- Covers the microphones on top of a service robot's head. Sound must come in from all sides; the board must not be seen from above.
- Datum: the flat round seat on the head, 84 mm across. The head's top round it is 1 mm lower and measures about 100 × 96 mm; stay within that.
- In the seat is a bore 76 mm across and 7 mm deep. From 4.5 mm down to its floor it widens to 77.6 mm.
- The microphone board, 66 mm across, lies in the bore. Its tallest part ends 3 mm below the datum.
- Height above the datum: 12 mm at most.
- It comes off by hand for service, with no screw in view.
- Indoors, wiped by hand. 100 a year.

A shallow dome keeps the top easy to wipe. I print it in PA12, which needs no tool at 100 a year and is tough enough for thin hooks, and paint it.

The dome is 88 mm across and 10 mm high, with 2 mm of wall in the middle. Its rim overhangs the seat by 2 mm and hides it.

Three hooks, 8 mm wide and 1 mm thick, reach down the bore and catch 0.6 mm behind its step. The catch is a 45° ramp that lets go under a pull. The rim stands 1.1 mm clear of the hooks, so they bend from the dome and are free over 8.4 mm. Bending one by 0.6 mm takes 3 × 1,700 MPa × 0.667 mm⁴ × 0.6 mm / (8.4 mm)³ = 3.4 N. On the ramp, with a friction of 0.3, that is a pull of 6.4 N, or 19 N for all three, and about 7 N if the rim is lifted beside one hook first. Rooted in the rim, the hooks would be free over only 5.15 mm. At 15 mm wide all three would then need 156 N, and the low rim gives fingertips little hold. At 5 mm wide they would need 52 N, but at any width the bending would stress their roots to 1,700 MPa × 1.5 × 1 mm × 0.6 mm / (5.15 mm)² = 58 MPa, and printed PA12 breaks at about 48 MPa. Free over 8.4 mm, they see 22 MPa. The tips end 0.2 mm above the bore's floor and stand outside the board.

Six slots under the rim, each 12 mm wide and 1 mm high, let sound in all round: 72 mm² in total. They open sideways beneath the overhang, so the board can't be seen from above. The hooks stand between them.

The part in CadQuery (millimetres):

```python
"""Crown."""

import cadquery as cq

CROWN_D = 88
HEIGHT = 1293


def hooks(bore, root, catch, width=0):
    """Three snap hooks that reach down a bore and catch 0.6 behind it, on a 45 degree ramp that lets go."""
    outside, barb, width, tip = bore - 0.2, bore + 1.2, width or round(bore / 5), catch - 2.3
    inside = outside - 2 * max(1, round(-catch / 11, 1))
    ring = (
        cq.Workplane("XZ")
        .polyline([
            (inside / 2, root),
            (outside / 2, root),
            (outside / 2, catch + 0.05),
            (barb / 2, catch - 0.65),
            (barb / 2, catch - 0.9),
            (outside / 2 - 0.15, tip),
            (inside / 2, tip),
        ])
        .close()
        .revolve(360, (0, 0, 0), (0, 1, 0))
    )
    sides = (
        cq.Workplane("XY")
        .polarArray(bore * 5 / 8, 90, 360, 3)
        .rect(bore * 3 / 4, width)
        .extrude(root - tip, both=True)
    )
    return ring.intersect(sides)


CROWN_Z = 1283

rise = HEIGHT - CROWN_Z
rim = (CROWN_D / 2 - 1, 4.5)
top = (15, rise)
profile = (
    cq.Sketch()
    .polygon([
        (0, rise - 2),
        (15, rise - 2),
        (CROWN_D / 2 - 5, 3),
        (CROWN_D / 2 - 5, 0),
        (CROWN_D / 2, 0),
        rim,
        top,
        (0, rise),
        (0, rise - 2),
    ])
    .vertices(cq.selectors.NearestToPointSelector((*rim, 0)))
    .fillet(3)
    .reset()
    .vertices(cq.selectors.NearestToPointSelector((*top, 0)))
    .fillet(30)
    .reset()
)
crown = (
    cq.Workplane("XZ")
    .placeSketch(profile)
    .revolve(360, (0, 0, 0), (0, 1, 0))
    .rotate((0, 0, 0), (0, 0, 1), 20)
)

# sound ways to the microphones
sound_ways = cq.Workplane("XY").polarArray(CROWN_D / 2 - 3, 0, 360, 6).rect(12, 12).extrude(1)
crown = crown.cut(sound_ways)

# clear of the rim, so that they bend from the dome and let go by hand
crown = crown.union(hooks(CROWN_D - 12, 4.4, -4.5, 8))

result = crown
```
